- Rear wall of a floor-standing tool rack, which ties its ledge to its two rear legs.
- Datum: the ledge's top surface, and the vertical plane through the tools' axes.
- Ledge: 1610 mm long; its rear edge is 430 mm behind the tools.
- Rear legs: 80 mm square tubes at ±635 mm from the middle. They stand behind the ledge's rear edge and end 348 mm above the datum.
- Front legs: two more 80 mm square tubes, under the ledge at ±635 mm, in the plane of the tools' axes. They carry nearly all of the tools' weight.
- The machine's head reaches 200 mm behind the tools during a change. Keep 50 mm clear of it.
- Load: twelve tools of 8 kg, together 940 N, and a backward push of 50 N as each is parked.
- Everything is welded together.
- 12 a year.

The wall has to hold ledge and legs square to each other, so it needs height for the leg welds and a foot for the ledge weld. A folded channel gives both: 4 mm S235, 1670 mm long, 354 mm high, with 100 mm flanges pointing forward.

The lower flange lies flat on the ledge. The web covers the upper 348 mm of the legs, which gives each a long weld. The flanges end 330 mm behind the tools, so the head keeps 130 mm of air.

Even if the wall alone carried all the tools between legs 1270 mm apart, it would sag about 0.003 mm. So the 4 mm is for welding without distortion, not for strength. Two folds on a laser-cut sheet need no tooling, which suits a dozen a year.

CAD program (CadQuery, mm):

```python
"""Rack back.

The origin is the middle of the web's rear face, 177 mm above the ledge's top and 430 mm behind the tools' axes.
x runs along the wall, y is up, and z points forward to the tools.
"""

import cadquery as cq

RACK_L = 1670
RACK_H = 354
RACK_D = 100
RACK_T = 4

inside = (
    cq.Workplane("XY", origin=(0, 0, RACK_T))
    .box(RACK_L, RACK_H - 2 * RACK_T, RACK_D - RACK_T, centered=(True, True, False))
    .edges("|X and <Z")
    .fillet(RACK_T)
)

result = (
    cq.Workplane("XY")
    .box(RACK_L, RACK_H, RACK_D, centered=(True, True, False))
    .edges("|X and <Z")
    .fillet(2 * RACK_T)
    .cut(inside)
)
```
